This is the main body of the free-running rear wheel on a small tracked robot: it holds the bearings and the inner of two rims. A separate cap carries the outer rim.

Depths are in mm along the axle, inward from the finished wheel's outer face. Two 624 bearings (4 x 13 x 5) sit at 11 to 16 and 24 to 29, with an 8 mm spacer between their inner rings; the axle screw clamps rings and spacer together. The cap's 14.2 mm spigot reaches in to 10.2, and its shoulder rests on your hub at 5.4.

The track runs on a 50 mm diameter. Its guide horns pass between the two rims, the innermost face at depth 21.0, and reach in to a radius of 19. Your rim must keep them from wandering inward. A 10 mm spacer foot starts at 30.5.

The radial load is about 10 N at 75 rpm, indoors. We need 8,000 a year.

At 8,000 a year a simple two-part mould pays, so the wheel is ABS with every hollow open along the axle.

The bearings must go in by hand and stay. Each seat is 13.2 mm wide, with 12 small ribs that stand on a 12.9 mm circle and crush by 0.1 mm. The shoulders between the seats are 7.8 mm apart, less than the 8 mm spacer, so the axle screw clamps the inner rings on the spacer and doesn't load the balls through the plastic.

The web's face lies at depth 21.8, which leaves the horns 0.8 mm. A 1.5 mm chamfer on the rim leads them back in. The rim runs on to depth 28.

Web and rim are about 1.8 mm thick, and six 1.2 mm ribs stiffen the web from behind. The 17.4 mm hub stays well inside the horns' tips. Its mouth, 14.4 mm, takes the cap's spigot.

The model, in FreeCAD:

```python
"""Idler wheel."""

import math
import FreeCAD as App
import Part
from FreeCAD import Vector

DRAFT = 1
SLOPE = math.tan(math.radians(DRAFT))
ROOT_R = 0.6  # inside corners of mouldings
MOULD_PLAY = 0.2
WALL = 1.8
IDLER_R = 25
IDLER_W = 28
IDLER_WEB, RIM_LEAD = 21.8, 1.5  # how deep the inner rim's face lies, and the chamfer on both rims that leads the horns in
DISC_SUNK = 3.2
DISC_BOLTS = 6
BEARING_D = 13
BEARING_W = 5
BEARING_SUNK, BEARING_GAP, BEARING_FLOAT, SPIGOT_D = 11, 8, 0.2, 14.4
CRUSH_RIBS, CRUSH_R, CRUSH_L, CRUSH = 12, 0.6, 2.9, 0.1  # ribs in each bearing seat, and how much closer they stand than the bearing is wide


def round_corners(solid, points, radius):
    corners = [Vector(x, 0, z) for x, z in points]
    edges = [e for e in solid.Edges if len(e.Vertexes) == 1
             and any(e.Vertexes[0].Point.distanceToPoint(c) < 0.01 for c in corners)]
    return solid.makeFillet(radius, edges)


top, web = -DISC_SUNK - 2.2, -IDLER_WEB
outer_seat = -BEARING_SUNK - BEARING_W
inner_seat, end = outer_seat - BEARING_GAP + BEARING_FLOAT, outer_seat - BEARING_GAP - BEARING_W
seat, hub = (BEARING_D + MOULD_PLAY) / 2, SPIGOT_D / 2 + 1.5
mouth = seat + BEARING_W * SLOPE

# hub for two 624 bearings, web and rim
section = [(SPIGOT_D / 2, top), (SPIGOT_D / 2 - 0.1, -BEARING_SUNK + 0.3), (mouth, -BEARING_SUNK), (seat, outer_seat),
           (seat - 0.85, outer_seat), (seat - 1, inner_seat), (seat, inner_seat), (mouth, end + 0.3), (mouth + 0.3, end),
           (hub - 0.1, end), (hub, web - WALL), (IDLER_R - WALL - 0.1, web - WALL), (IDLER_R - WALL, -IDLER_W), (IDLER_R - 0.5, -IDLER_W),
           (IDLER_R - 0.05, 0.5 - IDLER_W), (IDLER_R, web - RIM_LEAD), (IDLER_R - RIM_LEAD, web), (hub + 0.3, web), (hub, top)]
profile = Part.Face(Part.makePolygon([Vector(x, 0, z) for x, z in section + section[:1]]))
wheel = profile.revolve(Vector(0, 0, 0), Vector(0, 0, 1), 360)
wheel = round_corners(wheel, [(hub, web - WALL), (IDLER_R - WALL - 0.1, web - WALL), (hub + 0.3, web)], ROOT_R)

ribs = []
for floor, way in ((outer_seat, 1), (inner_seat, -1)):  # crush ribs with a lead-in
    for i in range(CRUSH_RIBS):
        angle = math.radians(i * 360 / CRUSH_RIBS)
        r = (BEARING_D - CRUSH) / 2 + CRUSH_R
        foot = Vector(r * math.cos(angle), r * math.sin(angle), floor)
        axis = Vector(0, 0, way)
        ribs.append(Part.makeCylinder(CRUSH_R, CRUSH_L, foot, axis))
        ribs.append(Part.makeCone(CRUSH_R, CRUSH_R / 3, BEARING_W / 4, foot + axis * CRUSH_L, axis))

depth = IDLER_W - IDLER_WEB - WALL - 2
spoke = Part.makeBox(IDLER_R - hub, 1.2, depth, Vector(hub - 1, -0.6, web - WALL - depth))
for i in range(DISC_BOLTS):
    ribs.append(spoke.rotated(Vector(0, 0, 0), Vector(0, 0, 1), i * 360 / DISC_BOLTS))

result = wheel.multiFuse(ribs).removeSplitter()
Part.show(result)
```
